A calibration table's cast iron frame has a cable window 100 mm wide and 46 mm high in an 18 mm wall, and we need the panel that closes it and carries two bought connectors side by side. Measured from the window's centre, the frame offers four M4 threads at 58 mm to each side and 33 mm up and down; the connectors sit 30 mm to each side and 3 mm below centre, each with a 25 mm barrel that reaches 14 mm behind its 34 mm square flange and four M3 screws on a 27 mm square, which end 3 mm behind the panel's front face. It sees only plugging by hand, indoors, and 40 are needed a year.

The panel has to span the window, carry two connectors and stand up to plugging by hand. I laser cut it from 3 mm stainless 304, which needs no paint and no tooling.

The outline is 128 x 78 mm with 2 mm corners. It overlaps the wall by 14 mm at the sides and 16 mm above and below, and leaves 6 mm from each fixing hole's centre to the edges. The fixing holes are 4.5 mm, for M4.

Each connector passes through a 26 mm hole, 0.5 mm clear all round. Its M3 screws go into threads tapped in the plate itself. At 0.5 mm pitch, 3 mm gives six turns, so there are no loose nuts to hold inside the frame. The screws end flush with the back, clear of the cables.

The model, in CadQuery:

```python
"""Connector plate. The origin is the window's centre, on the wall's outer face; x points up, y to the side and z out of the frame."""

import cadquery as cq

PANEL_W = 128
PANEL_H = 78
PANEL_T = 3
PANEL_EDGE = 6
SOCKET_Y = 30
SOCKET_DROP = 3
SOCKET_PITCH = 27
SOCKET_D = 25
CLEAR = {2.5: 2.9, 3: 3.4, 4: 4.5, 5: 5.5, 6: 6.6, 8: 9}


def grid(dx, dy, x=0, y=0):
    return [(x + i * dx / 2, y + j * dy / 2) for i, j in ((1, 1), (-1, 1), (-1, -1), (1, -1))]


PANEL_BOLTS = grid(PANEL_H - 2 * PANEL_EDGE, PANEL_W - 2 * PANEL_EDGE)
PLATE_THREADS = [p for y in (-SOCKET_Y, SOCKET_Y) for p in grid(SOCKET_PITCH, SOCKET_PITCH, -SOCKET_DROP, y)]
PLATE_PORTS = [(-SOCKET_DROP, -SOCKET_Y), (-SOCKET_DROP, SOCKET_Y)]
PLATE_R = 2

plate = (
    cq.Workplane("XY")
    .rect(PANEL_H, PANEL_W)
    .extrude(PANEL_T)
    .edges("|Z")
    .fillet(PLATE_R)
    .faces(">Z")
    .workplane(origin=(0, 0, PANEL_T))
    .pushPoints(PANEL_BOLTS)
    .hole(CLEAR[4])
    .pushPoints(PLATE_THREADS)
    .hole(3)
    .pushPoints(PLATE_PORTS)
    .hole(SOCKET_D + 1)
)

result = plate
```
